- Job: cover a lidar slot in a robot's base from above, and close the body's front between the slot and the cabinet.
- Datum: the lidar's axis, y forward; heights from the floor.
- The lidar's top is at 338 mm. The slot's rear wall is 1.2 mm steel and reaches up to 345 mm. Its front face runs flat at y = −71.2 mm for x = ±62 mm, then at 45 degrees to x = ±182.8, y = −192 mm.
- Posts and cables rise behind that wall and must pass freely.
- Side panels: inner faces at x = ±182.8 mm, front ends at y = 66 mm, the body's front face.
- A deck lies above, from 377 to 380 mm, its front edge at y = 63.5 mm. The cabinet starts at 380 mm and must not rest on this piece.
- Splashes, mopping. 300 a year.

One folded sheet can do both jobs: a level roof over the lidar and an upright strip at the front. I cut it by laser from 1.2 mm DC01 and make one square bend along the front edge.

The roof's underside lies at 345 mm, on the wall's upper edge and 7 mm over the lidar. Its rear edge follows the wall, 6 mm behind the wall's front face. That leaves a ledge of 4.8 mm behind the 1.2 mm wall for the weld, and everything farther back stays open for posts and cables.

The front strip rises to 379.2 mm, which keeps 0.8 mm between it and the cabinet, so no weight comes onto the thin sheet. Its inner face is 1.3 mm ahead of the deck's edge, so the deck can be lowered in. The width of 365.6 mm fits between the side panels, where the edges are welded and ground before coating.

The part in CadQuery (millimetres):

```python
"""Slot roof. The origin lies on the floor, 222 mm behind the lidar's axis; y runs forward."""

import math
import cadquery as cq

SKIN = 1.2  # panels; every sheet is bent at an inside radius of its thickness
SIDE = 184
END = 288
SIDE_IN = SIDE - SKIN
SEAM_Z = 380
SEAM_GAP = 0.8
SKIRT_TOP = SEAM_Z - SEAM_GAP  # the posts carry the cabinet, clear of the skirt
SLOT_Z1 = 345
SLOT_END = 30
SLOT_WALL_HALF = 62  # the slot's rear wall is a blunt V of 45 degrees, which leaves the lidar 270 degrees
SLOT_WALL_Y = SLOT_END + SIDE_IN - SLOT_WALL_HALF
SLOT_LAP = 6  # floor and roof of the slot run on behind its wall


def behind_slot(z, height):
    """The room behind the slot's wall, which the posts and cables rise through."""
    half, y = SLOT_WALL_HALF - SLOT_LAP * math.tan(math.radians(22.5)), SLOT_WALL_Y - SLOT_LAP
    heel = SLOT_END - SLOT_LAP / 2
    x = half + y - heel
    return (
        cq.Workplane("XY", origin=(0, 0, z))
        .polyline([(-SIDE, -END), (SIDE, -END), (SIDE, heel), (x, heel), (half, y), (-half, y), (-x, heel), (-SIDE, heel)])
        .close()
        .extrude(height)
    )


roof = (
    cq.Workplane("YZ")
    .moveTo(0, SLOT_Z1)
    .lineTo(END - 2 * SKIN, SLOT_Z1)
    .tangentArcPoint((END, SLOT_Z1 + 2 * SKIN), relative=False)
    .lineTo(END, SKIRT_TOP)
    .lineTo(END - SKIN, SKIRT_TOP)
    .lineTo(END - SKIN, SLOT_Z1 + 2 * SKIN)
    .tangentArcPoint((END - 2 * SKIN, SLOT_Z1 + SKIN), relative=False)
    .lineTo(0, SLOT_Z1 + SKIN)
    .close()
    .extrude(SIDE_IN, both=True)
    .cut(behind_slot(SLOT_Z1, SKIN))
)

result = roof
```
